Output shaft and last gear of a steering servo. Heights run from the lower bearing's underside, along the shaft's axis.

- Bearings 6 x 10 x 2.5: the lower at 0, its inner ring on a fixed post below; the upper at 9.2 to 11.7, in the cover. A 6 x 0.8 O-ring seals above it, up to 12.65.
- Driven 3.3:1 by a ten-tooth steel pinion, module 0.5, shift +0.4, 10.75 mm away, teeth from 1.85 to 6.3.
- On the pinion's axis, clear a Ø4.4 gear ending at 1.55 and a Ø14.5 wheel from 6.3 to 8.5.
- Horn: 25-tooth spline Ø5.9, socket 3.6 deep, shaft end at 18, M3 screw.
- Acetal sleeve Ø5.04 with a flat 2.02 off axis, pressed in from below, 2.8 to 5.3.
- Hardened stop pin Ø1.5 x 5, radius 6.1, on the same side as that flat, top at 8.45, taking 144 N. At mid-travel it points away from the pinion; stops in the cover catch it 95 degrees to each side, before it can reach the Ø14.5 wheel.
- Stall: 0.88 N m, with a 73 N link at 23.6.

One piece carries everything from the teeth to the spline, so nothing can slip between them. Brass bar turns and hobs quickly and is strong enough: the 33 teeth carry 107 N over 4.2 mm of face, about 180 MPa at the root for a yield of 310.

The wheel is 17.1 mm across. Its tips are chamfered 0.4 mm underneath, where they pass over the small gear. Above it the collar is 6.6 mm, which clears the Ø14.5 wheel by 0.21.

The lower bearing's outer ring is pressed into a 9.994 mm recess in the hub; the upper inner ring slides on a 5.99 mm journal. The spline's grooves are milled and run out into a neck of 5.1 mm. With the M3 thread inside, the link bends that neck to about 63 MPa. A cone below the neck leads the bearing and O-ring on.

The sleeve's socket has a flat, so the angle can't be set wrong. The stop pin sits 2.6 mm deep in a reamed 1.49 mm hole.

The part in FreeCAD (millimetres):

```python
"""Output gear. The lower bearing's underside is at z = 27.5 here, so take 27.5 off each z to get the brief's heights."""

import math
import FreeCAD as App
import Part
from FreeCAD import Vector

top_z = 45.5
lead_in = 0.2
stages = [(0.3, 10, 52), (0.3, 12, 48), (0.4, 10, 35), (0.5, 10, 33)]
shift, thinning, pressure_angle = 0.4, 0.015, 20  # pinions are shifted out and wheels in; each mesh has twice the thinning as backlash
spline_teeth, spline_d, spline_root_d, spline_land, spline_z, spline_chamfer = 25, 5.9, 5.22, 0.1, 41.5, 0.4
neck_d, neck, neck_cone = 5.1, 0.4, 0.6  # the cutters run out into this groove; its cone leads the bearing and the shaft's ring on
thread_d, thread_depth, tap_drill, tap_drill_depth, mouth_d = 3, 6, 2.5, 7.5, 3.3
drill_point = math.tan(math.radians(20)) / 2  # height of a 140 degree point, per mm of diameter
hub_z, hub_d, wheel_z, wheel_top, collar_d, journal_z = 27.5, 12.2, 29.35, 33.55, 6.6, 36.7
tip_chamfer = 0.4  # under the output wheel's tips, which pass over those of the Ø4.4 gear
recess_d, recess_depth, socket_d, socket_flat, socket_r, socket_depth = 8.8, 0.3, 5, 2, 1.1, 2.5
stop_pin_r = 6.1
stop_pin_hole = 1.49
stop_pin_depth = 2.6
bearing = (6, 10, 2.5)  # both are MR106 (bore, outside, width), of 218 N static rating; a stalled link on a horn's inner hole asks 210 and 180
bearing_press = 0.006
bearing_slip = 0.01
journal_d, bearing_seat_d = bearing[0] - bearing_slip, bearing[1] - bearing_press
socket_z = hub_z + bearing[2] + recess_depth


def polar(r, turn, z):
    return Vector(r * math.cos(turn), r * math.sin(turn), z)


def tip_d(module, teeth, profile_shift):
    return module * (teeth + 2 + 2 * profile_shift)


def teeth_outline(module, teeth, profile_shift, z):
    """Involute spur teeth at height z, the first on +x."""
    alpha, pitch_r = math.radians(pressure_angle), module * teeth / 2
    base_r, tip_r = pitch_r * math.cos(alpha), tip_d(module, teeth, profile_shift) / 2
    root_r = tip_r - 2.25 * module
    start_r = max(base_r, root_r)
    pitch = 2 * math.pi / teeth

    def flank(tooth, side, r):
        roll = math.acos(min(base_r / r, 1))
        half = (math.pi / 2 + 2 * profile_shift * math.tan(alpha) - thinning / module) / teeth + math.tan(alpha) - alpha - math.tan(roll) + roll
        return polar(r, pitch * tooth + side * half, z)

    edges = []
    for k in range(teeth):
        if start_r > root_r:
            edges.append(Part.LineSegment(flank(k, -1, root_r), flank(k, -1, start_r)).toShape())
        edges.append(Part.Arc(*[flank(k, -1, r) for r in (start_r, (start_r + tip_r) / 2, tip_r)]).toShape())
        edges.append(Part.Arc(flank(k, -1, tip_r), polar(tip_r, pitch * k, z), flank(k, 1, tip_r)).toShape())
        edges.append(Part.Arc(*[flank(k, 1, r) for r in (tip_r, (start_r + tip_r) / 2, start_r)]).toShape())
        if start_r > root_r:
            edges.append(Part.LineSegment(flank(k, 1, start_r), flank(k, 1, root_r)).toShape())
        edges.append(Part.Arc(flank(k, 1, root_r), polar(root_r, pitch * (k + 0.5), z), flank(k + 1, -1, root_r)).toShape())
    return Part.Face(Part.Wire(edges))


def spline_points(z):
    """The corners of the V teeth, which have right-angled grooves between them and a small land at the tip."""
    pitch, half = 2 * math.pi / spline_teeth, spline_land / spline_d
    corners = ((spline_d, -half), (spline_d, half), (spline_root_d, pitch / 2))
    return [polar(d / 2, k * pitch + turn, z) for k in range(spline_teeth) for d, turn in corners]


def spline_outline(z):
    points = spline_points(z)
    return Part.Face(Part.makePolygon(points + points[:1]))


def turned(points):
    """A half section (r, z), revolved about z."""
    section = Part.makePolygon([Vector(r, 0, z) for r, z in points + points[:1]])
    return Part.Face(section).revolve(Vector(0, 0, 0), Vector(0, 0, 1), 360)


def socket_outline(z):
    """The output gear's socket, with its flat toward the stop pin."""
    r = socket_d / 2
    x = socket_flat - socket_r  # centres of the corner arcs, at (x, y) and (x, -y)
    y = math.sqrt((r - socket_r) ** 2 - x ** 2)
    turn = math.atan2(y, x)
    upper, lower = Vector(x, y, z), Vector(x, -y, z)
    flat_top, flat_bottom = Vector(socket_flat, y, z), Vector(socket_flat, -y, z)
    return Part.Face(Part.Wire([
        Part.LineSegment(flat_bottom, flat_top).toShape(),
        Part.Arc(flat_top, upper + polar(socket_r, turn / 2, 0), polar(r, turn, z)).toShape(),
        Part.Arc(polar(r, turn, z), Vector(-r, 0, z), polar(r, -turn, z)).toShape(),
        Part.Arc(polar(r, -turn, z), lower + polar(socket_r, -turn / 2, 0), flat_bottom).toShape(),
    ]))


module, _, teeth = stages[3]
seat_r, journal_r, seat_top, neck_z = bearing_seat_d / 2, journal_d / 2, hub_z + bearing[2], spline_z - neck
tip_r = tip_d(module, teeth, -shift) / 2

wheel = teeth_outline(module, teeth, -shift, wheel_z).extrude(Vector(0, 0, wheel_top - wheel_z))
wheel = wheel.cut(turned([(tip_r - tip_chamfer, wheel_z), (tip_r + tip_chamfer, wheel_z), (tip_r + tip_chamfer, wheel_z + 2 * tip_chamfer)]))
hub = turned([(0, hub_z), (hub_d / 2 - lead_in, hub_z), (hub_d / 2, hub_z + lead_in), (hub_d / 2, wheel_z), (0, wheel_z)])
shaft = turned([(0, wheel_top), (collar_d / 2, wheel_top), (collar_d / 2, journal_z), (journal_r, journal_z), (journal_r, neck_z - neck_cone),
                (neck_d / 2, neck_z), (neck_d / 2, spline_z), (0, spline_z)])
spline = spline_outline(spline_z).extrude(Vector(0, 0, top_z - spline_z))
spline = spline.cut(turned([(spline_d / 2 - spline_chamfer, top_z), (spline_d / 2 + spline_chamfer, top_z), (spline_d / 2 + spline_chamfer, top_z - 2 * spline_chamfer)]))
gear = wheel.fuse(hub).fuse(shaft).fuse(spline).removeSplitter()

# M3 for the horn screw
gear = gear.cut(turned([(0, top_z), (mouth_d / 2, top_z), (thread_d / 2, top_z - (mouth_d - thread_d) / 2), (thread_d / 2, top_z - thread_depth), (tap_drill / 2, top_z - thread_depth),
                        (tap_drill / 2, top_z - tap_drill_depth), (0, top_z - tap_drill_depth - drill_point * tap_drill)]))

# Seat of the lower bearing, the socket for the acetal sleeve, and the stop pin's hole
gear = gear.cut(turned([(0, hub_z), (seat_r + lead_in, hub_z), (seat_r, hub_z + lead_in), (seat_r, seat_top), (recess_d / 2, seat_top), (recess_d / 2, socket_z), (0, socket_z)]))
gear = gear.cut(socket_outline(socket_z).extrude(Vector(0, 0, socket_depth)))
gear = gear.cut(Part.makeCylinder(stop_pin_hole / 2, stop_pin_depth, Vector(stop_pin_r, 0, wheel_top - stop_pin_depth)))

result = gear
Part.show(result)
```
